- Closes part of the open end of a slotted aluminium beam, so that nobody catches a hand on the sawn edges.
- The beam's end face is 200 mm wide and 40 mm high. Measured from one side edge, a cable bracket covers it from 110 to 195 mm; this part covers the stretch before that.
- The beam has M8 threads, 18 mm deep, at mid-height, 20 and 60 mm from that edge.
- The bracket is 6 mm thick and held by M8 × 20 screws. Use the same screws here.
- No load beyond a knock. The beam moves at up to 0.5 m/s beside an operator.
- Damp air.
- 20 a year.

This is a flat plate and nothing more: 109 × 40 mm, so it matches the beam's height and stops 1 mm short of the bracket.

Sheet half as thick would take the knocks. I choose 6 mm because it continues the bracket's face without a step, and because an M8 × 20 screw then reaches 14 mm into the 18 mm thread, as it does next door. One screw length serves the whole beam end.

Laser-cut S235, painted black, is quick to make in twenties. The two 9 mm holes come with the same cut. The corners have a 2 mm radius, since this end passes people at hand height. That rounds only the outline: straight from the laser, the edges round the outer face are square and can cut a hand just as the sawn beam can. So they are broken by 1 mm all round before the plate is painted.

The part in CadQuery (millimetres):

```python
"""Beam cap."""

import cadquery as cq

CLEAR = {3: 3.4, 4: 4.5, 5: 5.5, 6: 6.6, 8: 9}
BEAM_CELL = 40
BEAM_CELLS = 5
BEAM_X = 330
BEAM_SLOTS = [BEAM_X + BEAM_CELL * (k - 2) for k in range(BEAM_CELLS)]
TOW_T = 6
X_TOW = {"x": (340, 425)}

BEAM_END_SCREWS = BEAM_SLOTS[:2] + BEAM_SLOTS[3:]

cap = (
    cq.Workplane("XY")
    .box(X_TOW["x"][0] - 1 - BEAM_SLOTS[0] + BEAM_CELL / 2, BEAM_CELL, TOW_T, centered=(False, True, False))
    .edges("|Z")
    .fillet(2)
    .faces(">Z")
    .edges()
    .chamfer(1)  # the outer face passes people's hands: broken after the laser, before paint
    .faces(">Z")
    .workplane(origin=(0, 0, TOW_T))
    .pushPoints([(x - BEAM_SLOTS[0] + BEAM_CELL / 2, 0) for x in BEAM_END_SCREWS[:2]])
    .hole(CLEAR[8])
)

result = cap
```
